We need an upright post that joins the side cover, the top deck and the base of a wafer-handling unit. One stands at the left and one at the right, and I want a single part for both.

Take the middle of its foot on the base as datum. The base has a 4.5 mm hole there. The cover's inner face is 5 mm to the side, with 3.4 mm holes at heights of 14 and 108 mm. The deck's underside is at 122 mm, with a 3.4 mm hole over the datum. Covers come off for service, so the post must stay standing without them.

It carries only sheet covers and an occasional hand. The air is clean and dry, and bare or flaking surfaces are not allowed. We build 600 a year.

The cover face lies 5 mm from the axis, so a 10 mm square bar, centred on the deck's hole, touches it without any milling. I saw drawn 6061-T6 bar, face it to 122 mm and anodise it.

The foot takes an M4 thread from below, so the post stays up when the covers are off. The top takes M3. The two cover threads, also M3, go right through the bar: turned round, the same post serves the other side.

The holes must not meet inside. The foot's tap drill ends 10.6 mm up, and the lower cross hole starts at 12.5. At the top the drill ends at 113.5 mm, 4 mm above the upper cross hole. With only sheet metal to hold, the solid bar has strength to spare, and making it lighter would only add work.

The part in OpenSCAD (millimetres):

```openscad
// Side post.

$fn = 96;
eps = 0.01;

PITCH = [[2, 0.4], [2.5, 0.45], [3, 0.5], [4, 0.7], [5, 0.8]];
THREAD_DEPTH = [[2, 5], [2.5, 6], [3, 7], [4, 8.5]];
BASE_T = 10;
COVER_SCREW_Z = [24, 118];
DECK_Z = 132;
WALL_H = DECK_Z - BASE_T;
BAR = 10;

// A hole from the origin down along -z.
module drill(d, depth) {
    translate([0, 0, -depth])
        cylinder(d = d, h = depth + eps);
}

// A blind thread, with the tap drill three pitches deeper.
module tap(m) {
    depth = lookup(m, THREAD_DEPTH);
    pitch = lookup(m, PITCH);
    drill(m, depth);
    drill(m - pitch, depth + 3 * pitch);
}

difference() {
    translate([-BAR / 2, -BAR / 2, 0])
        cube([BAR, BAR, WALL_H]);

    rotate([180, 0, 0])
        tap(4);
    translate([0, 0, WALL_H])
        tap(3);

    // Cover screws, with their heights counted from the top of the base
    for (z = COVER_SCREW_Z)
        translate([BAR / 2, 0, z - BASE_T])
            rotate([0, 90, 0])
                drill(3, BAR + eps);
}
```
